The flight controller of a quadcopter holds the gyros, and rotor shake at 50 to 80 Hz must be kept from them. We need the plate between the controller and its rubber mounts.

- Above: a 46 mm square board, held by four M3 × 8 screws on a 30.5 mm square, on 3 mm spacers.
- Below: four hollow silicone mounts on a 21 mm square with the same centre. Each has a 4 mm neck, grooved for a 1.5 mm plate, and gives 0.25 N/mm.

Board, spacers and screws weigh about 12 g. The whole should bounce at 30 Hz or less. Stay within the board's outline. It sits under a cover, out of the rain. One per aircraft, 200 a year.

The mounts are given, at 1 N/mm together, so only mass can lower the frequency. At 30 Hz they need 28 g on them, and the board set brings 12.

The grooves fix the thickness at 1.5. A 42 mm square of that sheet weighs about 7 g in aluminium, which gives 37 Hz. In 304 stainless it weighs 20 g, and the 32 g total bounces at √(1000 / 0.032) / 2π = 28 Hz. So the plate is steel, and the ballast needs no extra piece.

It stays 2 mm inside the board's edge all round and has 4 mm corners. The four mount holes are 4 mm, to suit the necks. The board's screws go straight into M3 threads in the plate, which saves nuts beside the rubber. The outline and mount holes are laser-cut; the threads are drilled and tapped afterwards.

The model, in build123d:

```python
"""Flight carrier. Steel, so that the flight board weighs about 32 g. On its close-set soft mounts it bounces at 28 Hz and rocks at 34 or less, under the rotors' 49 to 80."""

from build123d import *

PLATE = 1.5
FLIGHT_HOLES = 30.5
CARRIER = (42, 42)
MOUNTS = (21, 21)
MOUNT_NECK = 4

with BuildPart() as carrier:
    with BuildSketch():
        RectangleRounded(*CARRIER, 4)
        with GridLocations(*MOUNTS, 2, 2):
            Circle(MOUNT_NECK / 2, mode=Mode.SUBTRACT)
        with GridLocations(FLIGHT_HOLES, FLIGHT_HOLES, 2, 2):
            Circle(3 / 2, mode=Mode.SUBTRACT)
    extrude(amount=PLATE)

result = carrier.part
```
